A mobile robot has a laser scanner at each corner, two upright and two hanging upside down. One bracket design must carry either. The datum is the scanner's axis and the top of the steel floor plate; "behind" is toward the vehicle's middle.

- Each scanner is mounted on the 4 mm foot of its guard, and its screws pass through that foot. Face of the guard's foot toward the bracket, at upright scanners: 153 mm up, facing down. At hanging ones: 144 mm up, facing up.
- Both kinds of scanner have four M4 threads on a 32 mm square, and must tilt at least 1° each way for levelling.
- At hanging scanners the floor plate ends 39 mm behind the axis. A wall stands up to 47 mm behind, 73 mm high.
- A hanging scanner's plugs and leads run backward, 33.5 mm or more to one side.
- Load: 200 N downward, 33 mm ahead of the axis.
- 800 a year.

The space below a hanging scanner must stay open, so the support comes from behind: a foot, an upright leg and a shelf, folded from one 6 mm S355 strip. Two bends replace any welding.

The leg stands 78 mm behind the axis, well clear of the wall, and the foot runs a further 44 mm back onto solid floor, held by two M6 screws. At 64 mm wide, the stand stays 1.5 mm inside the line of the plugs.

The shelf lies from 145.5 to 151.5 mm up. That leaves a 1.5 mm gap to the guard's foot on either face. Four M4 screws pull through clearance holes and three M4 set screws push, which levels it by about 1.5° each way.

The strip is bent hardest where the foot leaves the floor at the start of its bend, 95 mm behind the axis and 128 mm from the load: 200 × 128 / 384 mm³ = 67 MPa. Low stress matters less here than a scanner that stays level. The inside bend radius is 14 mm.

CAD program (CadQuery, mm):

```python
"""Scanner stand. The scanner's axis is at x = y = 0 and x points ahead; z is measured from the ground, so the floor plate's top is at z = 53."""

import cadquery as cq

CLEAR = {3: 3.4, 4: 4.5, 5: 5.5, 6: 6.6, 8: 9, 10: 11, 12: 13.5}
SCANNER_SCREW, STAND_T, STAND_BEND, STAND_W, STAND_TOP, STAND_REACH, STAND_FOOT, STAND_SCREW = 32, 6, 14, 64, 204.5, 78, 44, (-108, 18)
LEVEL_SCREWS = [(26, 0), (-22, -24), (-22, 24)]
FLOOR_Z, FLOOR_T = 47, 6
FLOOR_TOP = FLOOR_Z + FLOOR_T

STAND_SCREWS = [(STAND_SCREW[0], y) for y in (-STAND_SCREW[1], STAND_SCREW[1])]

back, front = -STAND_REACH - STAND_T / 2, -STAND_REACH + STAND_T / 2
foot_end, top_end = -STAND_REACH - STAND_FOOT, STAND_W / 2
foot_top, top_under = FLOOR_TOP + STAND_T, STAND_TOP - STAND_T


def bend_edge(x, z):
    """The edge across the sheet at x, z."""
    return cq.selectors.NearestToPointSelector((x, 0, z))


stand = (
    cq.Workplane("XZ")
    .polyline([
        (foot_end, FLOOR_TOP),
        (front, FLOOR_TOP),
        (front, top_under),
        (top_end, top_under),
        (top_end, STAND_TOP),
        (back, STAND_TOP),
        (back, foot_top),
        (foot_end, foot_top),
    ])
    .close()
    .extrude(STAND_W / 2, both=True)
    .edges(bend_edge(back, foot_top)).fillet(STAND_BEND)
    .edges(bend_edge(front, FLOOR_TOP)).fillet(STAND_BEND + STAND_T)
    .edges(bend_edge(front, top_under)).fillet(STAND_BEND)
    .edges(bend_edge(back, STAND_TOP)).fillet(STAND_BEND + STAND_T)
)

top_holes = (
    cq.Workplane("XY", origin=(0, 0, top_under))
    .rarray(SCANNER_SCREW, SCANNER_SCREW, 2, 2)
    .circle(CLEAR[4] / 2)
    .extrude(STAND_T)
)
level_holes = (
    cq.Workplane("XY", origin=(0, 0, top_under))
    .pushPoints(LEVEL_SCREWS)
    .circle(4 / 2)
    .extrude(STAND_T)
)
foot_holes = (
    cq.Workplane("XY", origin=(0, 0, FLOOR_TOP))
    .pushPoints(STAND_SCREWS)
    .circle(CLEAR[6] / 2)
    .extrude(STAND_T)
)

result = stand.cut(top_holes).cut(level_holes).cut(foot_holes)
```
